- Stand-off that carries a large outer cover from a steel side plate on a pool chair. Nothing may show on the cover's outside.
- The cover is formed from ASA, and its inner face is 80 mm from the plate.
- An M6 screw arrives through the plate from the other side. At some places it reaches 12 mm past the plate, at others 19.4 mm.
- Holes in neighbouring parts leave room for a post up to 21 mm in diameter.
- It carries the cover's own weight and knocks from legs and trolleys; no rated load passes through it.
- Wet and warm surroundings.
- Ten in each chair, 2,000 a year, all alike.

With no fixing allowed on the outside, the post has to be bonded to the inner face. I make it from ASA, the cover's own material, because solvent cement then joins the two and both grow alike in the heat.

It is turned from 20 mm rod to a length of 80 mm. The full round end is the bonding face, 314 mm². The other end stands on the side plate and has a small chamfer.

One thread serves every place: M6, tapped 22 mm deep in a hole drilled to 26. The longest screw enters 19.4 mm, so it can't bottom before it clamps. The shortest still has 12 mm of thread, twice its diameter, which suits plastic for a cover that seldom comes off.

The model, in CadQuery:

```python
"""Fairing post."""

import cadquery as cq

POST_D, POST_L, POST_TAP_L, POST_DRILL_L = 20, 80, 22, 26


def turned(*profile):
    """A solid of revolution about z through (radius, z)."""
    return cq.Workplane("XZ").polyline(profile).close().revolve(360, (0, 0), (0, 1))


def blind_thread(d, pitch, tapped, drilled):
    """A tapped hole down from z = 0, with its countersink and the drill's point."""
    core = (d - pitch) / 2
    return turned((0, 0), (d / 2 + 0.3, 0), (d / 2, -0.3), (d / 2, -tapped), (core, -tapped), (core, -drilled), (0, -drilled - 0.36 * core))


post = turned((0, 0), (POST_D / 2 - 0.5, 0), (POST_D / 2, -0.5), (POST_D / 2, -POST_L), (0, -POST_L))
post = post.cut(blind_thread(6, 1, POST_TAP_L, POST_DRILL_L))

result = post
```
